If a patient's foot slips off a sprung pedal, the heel end flies up with 15 J. A rubber buffer catches it, and this part holds the buffer.

- Datum: the buffer's axis. The buffer is 25 mm in diameter and 30 mm high, with one M6 stud, 10 mm long, and hangs below its seat.
- The part fixes to the face of an upright steel plate, 21 mm from the axis. The plate is parallel to the axis.
- To one side runs a coil spring, whose surface comes within 16 mm of the axis.
- With about 10 mm of crush, the buffer pushes upward with a peak of 3,000 N.
- This can happen many times over the machine's life.
- Two per machine, 150 machines a year.

The lug is a short shelf that the buffer tries to bend upward. At its root the moment is 3,000 N × 21 mm = 63 N m. A plate 25 mm wide and 8 mm thick has a section modulus of 267 mm³, which gives 236 MPa. S235 would be at its yield point, so I use S355.

Making it wider would lower the stress, but the spring is only 16 mm away. At 25 mm the lug backs the whole buffer and leaves 3.5 mm to the spring. The nose is a half circle round the buffer's axis, and the straight root is welded to the upright plate.

The blow comes again and again, and at a weld S355 tires as fast as S235. So the root gets a 5 mm fillet along both its upper and its lower face. At the fillet's toe the arm is 16 mm, and the stress 3,000 N × 16 mm / 267 mm³ = 180 MPa. A fillet-welded joint of this kind bears about 71 MPa for two million cycles, so here it bears 2,000,000 × (71/180)³, or about 120,000 blows. That is over 30 a day for ten years.

It is laser cut, then tapped M6 right through; the stud fills the full 8 mm of thread. The buffer is only ever pressed against its seat, so the thread merely keeps it in place.

The model, in FreeCAD:

```python
"""Buffer lug."""

import FreeCAD as App
import Part
from FreeCAD import Vector

FOOT_BAR_N = (42, 122)
HANGER_T = 8
AXLE = (-340, 470)
SPRING_N = 143
STOP_PEG_DROP = 48
STOP_PEG_D = 10
PEDAL_RANGE = 17  # degrees by which the heel rises from where it stands under load
PEG_RAISED = Vector(*AXLE, 0) + App.Rotation(Vector(0, 0, 1), PEDAL_RANGE).multVec(Vector(-STOP_PEG_DROP, SPRING_N - AXLE[1], 0))
PEDAL_BUFFER_D, PEDAL_BUFFER_H = 25, 30  # catches a pedal that flies up when the foot slips off
UPPER_STOP = (round(PEG_RAISED.x + STOP_PEG_D / 2 + PEDAL_BUFFER_H, 1), SPRING_N)  # the seat of the buffer that ends the heel's rise
reach = UPPER_STOP[1] - FOOT_BAR_N[1]
width = PEDAL_BUFFER_D
thickness = HANGER_T
hole = 6

z = -thickness / 2
left = Vector(-width / 2, 0, z)
right = Vector(width / 2, 0, z)
sides = Part.makePolygon([left, Vector(-width / 2, -reach, z), Vector(width / 2, -reach, z), right])
end = Part.Arc(right, Vector(0, width / 2, z), left).toShape()
profile = Part.Face(Part.Wire(sides.Edges + [end]))

part = profile.extrude(Vector(0, 0, thickness))
part = part.cut(Part.makeCylinder(hole / 2, thickness + 2, Vector(0, 0, z - 1)))

result = part
Part.show(result)
```
